Three of these containers stack on a picking robot, and 3,000 are needed a year. Each holds 17 kg of small goods in two halves, is filled from the front while stacked, and is lifted off by hand; the lowest also carries about 350 N from above. Items up to 60 mm high must pass in at the front.

The datum is the tray's middle line, y toward the robot's mast. The tray is 420 mm wide and runs from y = -135 to a 20 mm upstand at y = 171.5. Four screw heads, 8.5 mm wide and 5 mm high, stand on it at x ±42, y = -90 and 130. The mast begins at y = 210, and the robot's head 585 mm above the tray. A hook on the mast, 84 mm wide, reaches out to y = 158 over the top bin's back rim, and catches it if the stack tips; its underside is 558 mm above the tray. A 6 mm divider at x = 0 has 24 mm tabs: downward at y = -40 and 90, upward at y = -80 and 135 into the next container. A 374 mm wide label strip clips on in front, to be read from above.

At 3,000 a year with daily knocks, injection-moulded polypropylene suits: it is tough, light and forgiving when dropped. Walls are 3 mm with 1° of draft, fed from the middle of the floor.

The pitch is 181 mm, so three bins end 550 mm above the tray. The next bin stands on the side walls, and the rim rises 7 mm round its feet, so a short lift frees it. Under the hook the top bin can rise 8 mm, 1 mm more than it needs. The rim reaches 18 mm out at the sides and back, which stiffens the walls and gives the hands a hold. The undercut between rim and foot needs a slide on each side of the mould.

The front wall ends at 109 mm, which leaves about 70 mm for goods. Its label face leans back 20° toward a standing reader.

Four slots of 6.6 × 25 mm in the floor take the tabs of this bin's divider and of the one below. Four 9.5 mm holes let the bin sit flat over the screw heads.

The part in FreeCAD (millimetres):

```python
"""Bin."""

import math
import FreeCAD as App
import Part
from FreeCAD import Vector

WALL = 3
DRAFT = 1
BIN_PINS = [(side * 42, y) for y in (-90, 130) for side in (1, -1)]
BIN_HALF_W, BIN_BACK, BIN_TOE, BIN_PITCH, BIN_H = 207, 168, -108, 181, 188
LIP_Y, LIP_Z, LIP_TOP, LIP_LEAN = -153, 73, 109, 20
RIM_W, RIM_H, RIM_FRONT = 18, 17, -112
FOOT_W, FOOT_Y = 16, (-94, 154)
BIN_KNEE = -135
DIVIDER_T, DIVIDER_TAB, FOOT_TABS, HEAD_TABS = 6, 24, (-40, 90), (-80, 135)


def tan(degrees):
    return math.tan(math.radians(degrees))


def both_sides(half):
    """A symmetric list of corners from its right half."""
    return [*half, *((-c[0], *c[1:]) for c in reversed(half))]


def oblong(x0, x1, y0, y1, radius=0):
    return [(x0, y0, radius), (x1, y0, radius), (x1, y1, radius), (x0, y1, radius)]


def centred(width, height, radius=0, at=(0, 0)):
    return oblong(at[0] - width / 2, at[0] + width / 2, at[1] - height / 2, at[1] + height / 2, radius)


def station(axis, at, x=0, y=0):
    """A point of the plane across an axis: X shows (y, z), Y shows (x, z), Z shows (x, y)."""
    return {"X": Vector(at, x, y), "Y": Vector(x, at, y), "Z": Vector(x, y, at)}[axis]


def outline(axis, at, corners, grow=0.0):
    """A wire through corners (x, y, radius), offset outward by grow."""
    points = [Vector(c[0], c[1], 0) for c in corners]
    hand = math.copysign(1, sum(a.cross(b).z for a, b in zip(points, points[1:] + points[:1])))
    bends = []
    for k, corner in enumerate(corners):
        come = (points[k] - points[k - 1]).normalize()
        go = (points[(k + 1) % len(points)] - points[k]).normalize()
        turn = math.atan2(come.cross(go).z, come.dot(go))
        tip = points[k] + Vector(come.y + go.y, -come.x - go.x, 0) * (hand * grow / (1 + come.dot(go)))
        bend = [tip]
        if len(corner) > 2 and corner[2]:
            radius = max(corner[2] + grow * hand * math.copysign(1, turn), 0.3)
            leg = radius * math.tan(abs(turn) / 2)
            middle = tip + (go - come).normalize() * (radius / math.cos(turn / 2) - radius)
            bend = [tip - come * leg, middle, tip + go * leg]
        bends.append([station(axis, at, p.x, p.y) for p in bend])
    edges = []
    for before, bend in zip(bends[-1:] + bends, bends):
        edges.append(Part.LineSegment(before[-1], bend[0]).toShape())
        if len(bend) == 3:
            edges.append(Part.Arc(*bend).toShape())
    return Part.Wire(edges)


def prism(axis, corners, start, end, draft=0.0, grow=0.0):
    """An outline drawn at start and extruded to end; it narrows by the draft on its way."""
    first = outline(axis, start, corners, grow)
    if not draft:
        return Part.Face(first).extrude(station(axis, end - start))
    last = outline(axis, end, corners, grow - abs(end - start) * tan(draft))
    return Part.makeLoft([first, last], True, True)


def peg(at, way, diameter, length, draft):
    """A round from a point along a direction; it widens by the draft on its way."""
    return Part.makeCone(diameter / 2, diameter / 2 + length * tan(draft), length, Vector(*at), way)


LABEL = App.Placement(Vector(0, LIP_Y, LIP_Z), App.Rotation(Vector(1, 0, 0), -LIP_LEAN))
UP = Vector(0, 0, 1)
SIDES = (1, -1)


def on_lip(inward, along):
    """(y, z) of a point measured from the lower edge of the bin's label face."""
    point = LABEL.multVec(Vector(0, inward, along))
    return point.y, point.z


def bin_tub(profile, inset, draft=DRAFT):
    """A side profile between the bin's two drafted side walls."""
    walls = both_sides([(BIN_HALF_W - inset + z * tan(draft), z) for z in (-20, 220)])
    return prism("X", profile, -250, 250).common(prism("Y", walls, -200, 200))


BIN_FLARE = BIN_H * tan(DRAFT)
BIN_ROOM = [
    (BIN_TOE + 2.1, WALL, 3),
    (BIN_BACK - WALL, WALL, 2),
    (BIN_BACK - WALL + BIN_FLARE, BIN_H + WALL),
    (BIN_KNEE + 1, BIN_H + WALL),
    (BIN_KNEE + WALL, LIP_Z + 0.5, 5),
]

side, back = BIN_HALF_W + BIN_FLARE, BIN_BACK + BIN_FLARE
shell = [(BIN_TOE - 4, 0), (BIN_BACK, 0, 5), (back, BIN_H), (LIP_Y - 6, BIN_H), (LIP_Y, LIP_Z)]
rim = oblong(-side - RIM_W, side + RIM_W, RIM_FRONT, back + RIM_W, 5)

show = prism("Z", rim, BIN_H, BIN_H - RIM_H - 5, 2)
under_rim = both_sides([(side - 10, BIN_H - RIM_H), (side + 30, BIN_H - RIM_H + 0.8), (side + 30, 100)])
show = show.cut(prism("Y", under_rim, -200, 220))
show = show.fuse(bin_tub(shell, 0)).removeSplitter()
for s in SIDES:
    show = show.fuse(prism("X", oblong(*FOOT_Y, 0, 4), s * (BIN_HALF_W - 2), s * (BIN_HALF_W + FOOT_W), DRAFT))
show = show.fuse(prism("Z", oblong(-side - 2, side + 2, FOOT_Y[0] + 4, FOOT_Y[1] - 4), 0, 2)).removeSplitter()
under_label = [
    (BIN_TOE + (BIN_TOE - BIN_KNEE) * 5 / LIP_Z, -5),
    (BIN_KNEE, LIP_Z, 8),
    (BIN_KNEE - 0.6, LIP_TOP - WALL),
    on_lip(WALL, 36),
    on_lip(WALL, 0),
    on_lip(-20, 0),
    (-180, -5),
]
show = show.cut(bin_tub(under_label, WALL / 2, -0.6))

gutter = prism("Z", rim, BIN_H + 1, BIN_H - RIM_H + WALL, 2, grow=-WALL)
gutter = gutter.cut(prism("Z", oblong(-side, side, -200, back), BIN_PITCH, 100, -DRAFT))

room = bin_tub(BIN_ROOM, WALL)
for s in SIDES:
    room = room.cut(prism("Z", centred(1.2, 10, 0, (s * (DIVIDER_T / 2 + 2.5), back - 4)), BIN_PITCH, 0, -0.55))

hidden = prism("X", [(-200, -10), (220, -10), (220, BIN_H), (LIP_Y + (BIN_H - LIP_Z) * tan(LIP_LEAN), BIN_H), on_lip(0, -20)], -250, 250)
hidden = hidden.cut(prism("Z", oblong(-side - 3, side + 3, -200, back + 2), BIN_PITCH, BIN_H + 1, -3))
hidden = hidden.cut(gutter).cut(room)
hidden = hidden.cut(bin_tub(oblong(-170, -100, LIP_TOP, BIN_H + WALL), WALL))
for y in FOOT_TABS + HEAD_TABS:
    hidden = hidden.cut(prism("Z", centred(DIVIDER_T + 0.6, DIVIDER_TAB + 1, 0, (0, y)), -1, WALL + 1, -3))
for x, y in BIN_PINS:
    hidden = hidden.cut(peg((x, y, -1), UP, 9.5, WALL + 2, 3))

result = show.common(hidden).removeSplitter()
Part.show(result)
```
